Jaws that grip white-hot ingots swivel on upright pins inside cast forks. Each jaw needs a thrust face at top and bottom, and that is this part.

Datum is the jaw's end face, 435 mm from its middle. A round seat 342 mm across is milled 3.2 mm into it, and this part is welded to the jaw there. Concentric with the seat, a 230 mm steel bush stands out of the face; it is pressed in afterwards, level with this part. The fork's inside face should be 10.7 mm from the jaw's and leave 1.2 mm of play, but the fork is cast, so that gap scatters by several millimetres.

Half the payload, 400 kN, can rest on one washer while the jaw turns through up to 26 degrees. Lubricant burns off. We fit 12 a year.

With no lasting grease and scale about, the face must be hard in itself, so I laser cut a plain ring from 450 HB wear plate. No machining follows. Such plate softens above about 250 °C, and a jaw on white-hot steel can get hotter; the ring then wears faster, so its thickness is to be checked whenever a jaw is out.

It is 340 mm outside, which drops into the 342 mm seat, and 232 mm inside, which clears the bush by 1 mm all round. That leaves 48,500 mm2 to carry 400 kN, or about 8 MPa.

The nominal thickness is 12.7 mm: 3.2 lies in the seat and 9.5 stands proud, level with the bush. The weld to the jaw runs round the foot of the rim and stays below the sliding face. The washer is also the shim. Once the cast fork is measured, the same ring is cut from 9.5, 12.7 or 15.9 mm plate. These step by 3.2 mm, so the plate that comes nearest to 1.2 mm of play at each face could be 0.4 mm too thick to go in. A jaw's two rings, which may differ, are therefore the thickest pair that leaves at least 2.4 mm of play in all; it can come to 5.6 mm. That costs far less than machining deep inside a fork.

The part in FreeCAD (millimetres):

```python
"""Jaw washer. The jaw turns on it; it is the shim that sets the play, cut from 9.5, 12.7 or 15.9 plate to suit the cast fork as measured. Z = 0 is the ring's mid-thickness; at 12.7 that lies 3.2 outside the jaw's end face"""

import FreeCAD as App
import Part
from FreeCAD import Vector

T13 = 12.7
BIG, MID, SMALL = 330, 280, 200
BUSH_OD = {BIG: 369, MID: 318, SMALL: 230}
JAW_WASHER_D = 340

d = JAW_WASHER_D
bore = BUSH_OD[SMALL] + 2
length = T13

base = Vector(0, 0, -length / 2)
washer = Part.makeCylinder(d / 2, length, base)
result = washer.cut(Part.makeCylinder(bore / 2, length, base))
Part.show(result)
```
